Visitors at a show look straight through the driver's cab of this 1:16 model excavator, so it needs open windows on all four sides and the bowed front of the full-size machine. It stands on a plinth with a flat top 123 mm long and 61 mm wide, held on the centre line by two M3 screws, 25 and 80 mm from the rear edge, which are driven from above before a separate roof, 120 mm long, is fixed 120 mm over the plinth. The engine hood stands 1 mm behind it and rises 68 mm above the plinth, the boom passes 10 mm from its right side, and it bears no working load, only knocks and handling, on ten machines a year.

Thin pillars, a curved front and an inside that must be hollow would take many bent and soldered pieces in metal. Nylon powder printing makes the cab in one piece, needs no supports inside and no tool, and the nylon survives knocks.

Walls, floor and top are 3 mm. The front bows out on a 90 mm radius, and a 3 mm bar crosses the windscreen. The rear window starts 75 mm up, since the hood hides everything below 68 mm. The left side has a door window and a quarter window, the right side one large opening.

A hatch of 74 x 45 mm in the top lies over both floor screws, so a long key reaches them. The roof covers it later. The screw holes are countersunk, which keeps the heads in the floor. A panel line 0.5 mm deep and two small clips on the left side are printed with the rest.

The model, in build123d:

```python
"""Cab.

x runs forward, with the cab's rear edge at -10; z runs up, with the plinth's top at 115; y runs to the left from the cab's centre line.
"""

import math
from build123d import *

CLEAR = {1.6: 1.8, 2: 2.4, 2.5: 2.9, 3: 3.4, 4: 4.5}  # ISO 273 medium
SUNK = 2.24  # ISO 10642 head, in diameters
BODY_HALF = 100
CAB_IN = 39
CAB_BACK = -10
CAB_LOW = 115
CAB_TOP = 235
CAB_WALL = 3
CAB_SCREWS = (15, 70)
CAB_Y = (CAB_IN + BODY_HALF) / 2
CAB_SIDE = [(CAB_BACK, CAB_LOW), (113, CAB_LOW), (120, 146, 90), (113, 195, 90), (97, CAB_TOP, 15), (CAB_BACK, CAB_TOP, 6)]
CAB_DOOR = [(39, 120, 2), (108, 120, 2), (113, 147, 70), (106, 194, 70), (92, 229, 12), (39, 229, 6)]
CAB_QUARTER = [(-5, 147, 3), (32, 145, 7), (32, 229, 6), (-5, 229, 5)]
CAB_RIGHT = [(-5, 169, 3), (27, 169, 6), (52, 157, 8), (86, 125, 5), (111, 138, 3), (113, 156, 30), (106, 194, 70), (92, 229, 12), (-5, 229, 5)]
CAB_PANEL = [(36, 146), (36, 129), (29, 122.5), (-7, 128)]
CAB_CLIPS = (7, 70)
UP = (0, 0, 1)
DOWN = (0, 0, -1)
AHEAD = (1, 0, 0)
FROM_FACE = (Align.CENTER, Align.CENTER, Align.MIN)


def polar(r, angle, centre=(0, 0)):
    return (centre[0] + r * math.cos(math.radians(angle)), centre[1] + r * math.sin(math.radians(angle)))


def heading(a, b):
    return math.degrees(math.atan2(b[1] - a[1], b[0] - a[0]))


def outline(corners):
    """The face within these corners."""
    ends = []
    for before, corner, after in zip(corners[-1:] + corners[:-1], corners, corners[1:] + corners[:1]):
        at = Vector(*corner[:2])
        back, on = (Vector(*before[:2]) - at).normalized(), (Vector(*after[:2]) - at).normalized()
        half, r = math.radians(back.get_angle(on)) / 2, corner[2] if len(corner) > 2 else 0
        ends.append((at + back * r / math.tan(half), at + (back + on).normalized() * (r / math.sin(half) - r), at + on * r / math.tan(half))
                    if r else (at,))
    edges = []
    for this, following in zip(ends, ends[1:] + ends[:1]):
        edges += [Edge.make_three_point_arc(*this)] if len(this) == 3 else []
        edges.append(Edge.make_line(this[-1], following[0]))
    face = Face(Wire(edges))
    return face if face.normal_at().Z > 0 else -face


def beside(line, by):
    """The line moved to its left."""
    ways = [heading(a, b) for a, b in zip(line, line[1:])]
    turns = [(b - a + 180) % 360 - 180 for a, b in zip(ways[:1] + ways, ways + ways[-1:])]
    return [polar(by / math.cos(math.radians(turn / 2)), way + turn / 2 + 90, p) for p, way, turn in zip(line, ways[:1] + ways, turns)], turns


def strip(line, t, radii=None):
    """Edge view of a bent sheet that lies to the left of the line (t < 0: to its right); radii are inside the bends."""
    other, turns = beside(line, t)
    inner = [0, *(radii or [abs(t)] * (len(line) - 2)), 0]
    near = [(*p, r and r + abs(t) * (turn * t > 0)) for p, r, turn in zip(line, inner, turns)]
    far = [(*p, r and r + abs(t) * (turn * t < 0)) for p, r, turn in zip(other, inner, turns)]
    return outline(near + far[::-1])


def box(x0, x1, y0, y1, r=0):
    return outline([(x0, y0, r), (x1, y0, r), (x1, y1, r), (x0, y1, r)])


def aim(at, way, x=None):
    """A place whose z points this way."""
    return Location(Plane(at, x_dir=x or (AHEAD if abs(way[0]) < 1e-6 else UP), z_dir=way))


def drill(d, depth, way, *points):
    with Locations(*[aim(p, way) for p in points]):
        Cylinder(d / 2, depth, align=FROM_FACE, mode=Mode.SUBTRACT)


def countersink(d, depth, way, *points):
    drill(CLEAR[d], depth, way, *points)
    with Locations(*[aim(p, way) for p in points]):
        Cone(SUNK * d / 2, 0, SUNK * d / 2, align=FROM_FACE, mode=Mode.SUBTRACT)


half = BODY_HALF - CAB_Y
room = [(CAB_BACK + CAB_WALL, CAB_LOW + CAB_WALL), (110.5, CAB_LOW + CAB_WALL), (117, 146, 87), (110, 194.5, 87), (95, CAB_TOP - CAB_WALL, 12),
        (CAB_BACK + CAB_WALL, CAB_TOP - CAB_WALL, 3)]
with BuildPart() as cab:
    with BuildSketch(Plane.XZ):
        add(outline(CAB_SIDE))
    extrude(amount=half, both=True)
    with BuildSketch(Plane.XZ):
        add(outline(room))
    extrude(amount=half - CAB_WALL, both=True, mode=Mode.SUBTRACT)
    with BuildSketch(Plane.XZ):
        add([outline(CAB_DOOR), outline(CAB_QUARTER)])
    extrude(amount=-half, mode=Mode.SUBTRACT)
    with BuildSketch(Plane.XZ):
        add(outline(CAB_RIGHT))
    extrude(amount=half, mode=Mode.SUBTRACT)
    with BuildSketch(Plane.YZ.offset(90)):  # windscreen, with a bar across
        add([box(4.5 - half, half - 4.5, 127, 158, 4), box(4.5 - half, half - 4.5, 161, 227, 4)])
    extrude(amount=35, mode=Mode.SUBTRACT)
    with BuildSketch(Plane.YZ.offset(CAB_BACK)):
        add(box(5 - half, half - 5, 190, 227, 4))
    extrude(amount=CAB_WALL, mode=Mode.SUBTRACT)
    with BuildSketch(Plane.XZ.offset(-half)):
        add(strip(CAB_PANEL, 0.8, [3, 6]))
    extrude(amount=0.5, mode=Mode.SUBTRACT)
    with BuildSketch(Plane.XZ.offset(-half)):
        add([box(x - 2, x + 2, CAB_TOP - 4.5, CAB_TOP - 1, 0.8) for x in CAB_CLIPS])
    extrude(amount=-1.2)
    with BuildSketch(Plane.XY.offset(CAB_TOP)):  # hatch under the roof
        add(box(4, 78, 8 - half, half - 8, 4))
    extrude(amount=-CAB_WALL, mode=Mode.SUBTRACT)
    countersink(3, CAB_WALL, DOWN, *[(x, 0, CAB_LOW + CAB_WALL) for x in CAB_SCREWS])

result = cab.part
```
